- Holds a rubber buffer out in front of a gantry's foot or a fixed stop on a laser cutter.
- Datum: the mounting face, which has an M8 thread 14.5 mm deep.
- Buffer: 25 mm diameter, 20 mm long, with an M6 stud of 18 mm.
- The gantry's housing overhangs the mounting face by 97 mm. With the buffer squeezed to half its length, the housing must stay 30 mm from whatever the buffer meets.
- Bellows folds pass 15 mm from the axis on one side.
- Load: 1700 N along the axis.
- 360 a year.

The reach follows from the housing: 97 + 30 - 10 = 117 mm at least. I make the post 122 mm long.

It is turned from 15.875 mm bright bar in free-cutting steel, so the shank keeps the bar's own surface and only the ends are worked. The folds clear it by 7 mm. Under 1700 N the shank sees 8.6 MPa, and it would buckle only near 80 kN.

One end has an M8 stud 12 mm long, with a relief of 6 mm diameter over its last 3 mm. The shoulder can then seat flat, and the push goes through the face, not the thread. The other end is tapped M6, 20 mm deep, to swallow the buffer's 18 mm stud.

Two flats 13 mm across and 10 mm long are milled at the buffer's end. On a post that is round from end to end, a spanner finds no hold to pull the shoulder down or to undo the stud. The flats leave 3.5 mm of wall beside the M6 thread, and the section there sees 11 MPa under the 1700 N.

CAD program (build123d, mm):

```python
"""Buffer post. Holds a rubber buffer out from a gantry's foot or a fixed stop; its shoulder seats on the mounting face at z = 0."""

from typing import NamedTuple
from build123d import *

Z = Vector(0, 0, 1)
CUT = Mode.SUBTRACT
PITCH = {3: 0.5, 4: 0.7, 5: 0.8, 6: 1, 8: 1.25, 10: 1.5, 16: 2}
TAP_DRILL = {3: 2.5, 4: 3.3, 5: 4.2, 6: 5, 8: 6.8, 10: 8.5, 16: 14}


class Screws(NamedTuple):
    """Equal screws: the spots where their heads bear, and the way that the heads face."""
    head: str
    d: float
    length: float
    way: Vector
    spots: list

    @property
    def name(self):
        return f"{self.head} screw {'' if self.head == 'Tapping' else 'M'}{self.d}x{self.length}"

    @property
    def places(self):
        return [Plane(spot, z_dir=self.way).location for spot in self.spots]

    def moved(self, place):
        way = (place * Pos(self.way)).position - place.position
        return self._replace(way=way, spots=[tuple((place * Pos(spot)).position) for spot in self.spots])

    def on(self, side):
        """The right side's screws on either side."""
        return self._replace(way=Vector(side * self.way.X, self.way.Y, self.way.Z), spots=[(side * x, y, z) for x, y, z in self.spots])


def grid(xs, ys, zs):
    listed = [v if isinstance(v, (list, tuple)) else [v] for v in (xs, ys, zs)]
    return [(x, y, z) for x in listed[0] for y in listed[1] for z in listed[2]]


def caps(d, length, way, *spots):
    return Screws("Cap", d, length, way, grid(*spots))


BUFFER_STUD = 18
BUFFER_POST = 122
POST_STUD = (8, 12, 3)  # thread, length, relief
POST_FLATS = (13, 10)  # across, length; a spanner's hold at the buffer's end


def turned(*profile):
    """A body of revolution about z from its (radius, z) corners."""
    with BuildSketch(Plane.XZ) as section:
        Polygon(*profile, align=None)
    revolve(section.sketch, Axis.Z)


def block(xs, ys, zs, mode=Mode.ADD):
    with Locations((sum(xs) / 2, sum(ys) / 2, sum(zs) / 2)):
        Box(*(abs(b - a) for a, b in (xs, ys, zs)), mode=mode)


def drill(holes):
    """Holes in one go, each as its diameter, its two ends along the z of its places, and these."""
    drills = [place * Pos(0, 0, low) * Solid.make_cylinder(d / 2, high - low) for d, (low, high), places in holes for place in places]
    add(drills, mode=CUT, clean=False)


def tap(*patterns, through=None):
    """Tapped holes: blind, with the tap drill's run-on, or through to a depth under the head."""
    depths = [through or screws.length + 2 * PITCH[screws.d] for screws in patterns]
    drill((screws.d, (-depth, 0), screws.places) for screws, depth in zip(patterns, depths))
    if not through:
        drill((TAP_DRILL[screws.d], (-depth - 3 * PITCH[screws.d], 0), screws.places) for screws, depth in zip(patterns, depths))


(d, long, relief), (across, flat), bar = POST_STUD, POST_FLATS, 15.875 / 2
with BuildPart() as post:
    turned((0, -long), (d / 2 - 1, -long), (d / 2, 1 - long), (d / 2, -relief), (d / 2 - 1, -relief), (d / 2 - 1, 0), (bar, 0), (bar, BUFFER_POST), (0, BUFFER_POST))
    for side in (-1, 1):
        block((side * across / 2, side * across), (-bar, bar), (BUFFER_POST - flat, BUFFER_POST), CUT)
    tap(caps(6, BUFFER_STUD, Z, 0, 0, BUFFER_POST))

result = post.part
```
